Please design the driven pulley on a ball screw. A 12-tooth motor pulley drives it through an HTD belt, 3 mm pitch and 9 wide, and the screw must turn at a third of the motor's speed, up to 5,900 rpm. Torque is 1.2 N m, in both directions.

Measure up from the bearing's inner ring, 15.1 mm in diameter, on which the pulley stands. Around it lies a fixed ring, 22 mm inside and 2 thick. The screw's journal is 10 mm up to 10.5, then M8 × 1 to 18.2. A key 3 wide stands 1.2 out of the journal between 1.5 and 9.5. A nut of 13 across flats clamps the pulley. The belt runs from 4 to 13, and a lip on the motor pulley keeps it from climbing. A cover leaves a radius of 18.9 and a height of 14.

Yearly need: 500. It starts and stops at every step, so keep its inertia low.

A third of the speed asks for 36 teeth, which makes 33.6 mm over the tips. Low inertia speaks for aluminium 7075. The key presses 240 N on about 6 mm² of the keyway, 40 MPa, which it bears.

From below, a hub of 14.5 mm stands on the inner ring only and lifts the rest 2.5 mm, so the flange clears the fixed ring by 0.5. That flange, 36.5 mm wide and 1 thick, stops the belt from dropping; nothing is needed above. The teeth are 10 mm wide for the 9 mm belt, and the whole ends at 13.5, under the cover.

The journal ends at 10.5, and the nut must press on the pulley, not on that shoulder. A well 2.5 mm deep puts its seat at 11. At 20 mm in diameter it also lets a thin socket in.

It is turned and reamed; then the tooth gaps are drilled in the full rim, the rim is milled down to the tips, and the keyway is broached.

The part in CadQuery (millimetres):

```python
"""Screw pulley. Flanged below; the motor's pulley is flanged above."""

import math
import cadquery as cq

LEAD_IN = 0.3
SCREW_TEETH = 36
BELT_PITCH = 3
PITCH_LINE = 0.38
GROOVE_D = 1.85
GROOVE_DEPTH = 1.28
TOOTH_TIP = 0.35
JOURNAL_D = 10
PULLEY_HUB_D, PULLEY_HUB, PULLEY_FLANGE_D, PULLEY_FLANGE, PULLEY_FACE = 14.5, 2.5, 36.5, 1, 10
NUT_WELL_D = 20
NUT_WELL = 2.5
KEY_WIDTH = 3
KEYWAY_TO = 6.4


def tip_radius(teeth):
    return teeth * BELT_PITCH / (2 * math.pi) - PITCH_LINE


def toothed(teeth, base, face):
    """A pulley's rim: round gaps, deeper than the belt's teeth, between rounded tips."""
    grooves = (
        cq.Workplane("XY", origin=(0, 0, base))
        .polarArray(tip_radius(teeth) - GROOVE_DEPTH + GROOVE_D / 2, 0, 360, teeth)
        .circle(GROOVE_D / 2)
        .extrude(face)
    )
    return (
        cq.Workplane("XY", origin=(0, 0, base))
        .circle(tip_radius(teeth))
        .extrude(face)
        .cut(grooves)
        .edges("|Z")
        .fillet(TOOTH_TIP)
    )


teeth_from = PULLEY_HUB + PULLEY_FLANGE
height = teeth_from + PULLEY_FACE

hub = cq.Workplane("XY").circle(PULLEY_HUB_D / 2).extrude(PULLEY_HUB)
flange = (
    cq.Workplane("XY", origin=(0, 0, PULLEY_HUB))
    .circle(PULLEY_FLANGE_D / 2)
    .extrude(PULLEY_FLANGE)
)
bore = cq.Workplane("XY").circle(JOURNAL_D / 2).extrude(height)
keyway = (
    cq.Workplane("XY")
    .center(KEYWAY_TO / 2, 0)
    .rect(KEYWAY_TO, KEY_WIDTH)
    .extrude(height)
)
nut_well = (
    cq.Workplane("XY", origin=(0, 0, height - NUT_WELL))
    .circle(NUT_WELL_D / 2)
    .extrude(NUT_WELL)
)
lead_in = cq.Workplane(obj=cq.Solid.makeCone(JOURNAL_D / 2 + LEAD_IN, JOURNAL_D / 2, LEAD_IN))

result = (
    hub.union(flange)
    .union(toothed(SCREW_TEETH, teeth_from, PULLEY_FACE))
    .cut(bore.union(keyway))
    .cut(nut_well)
    .cut(lead_in)
)
```
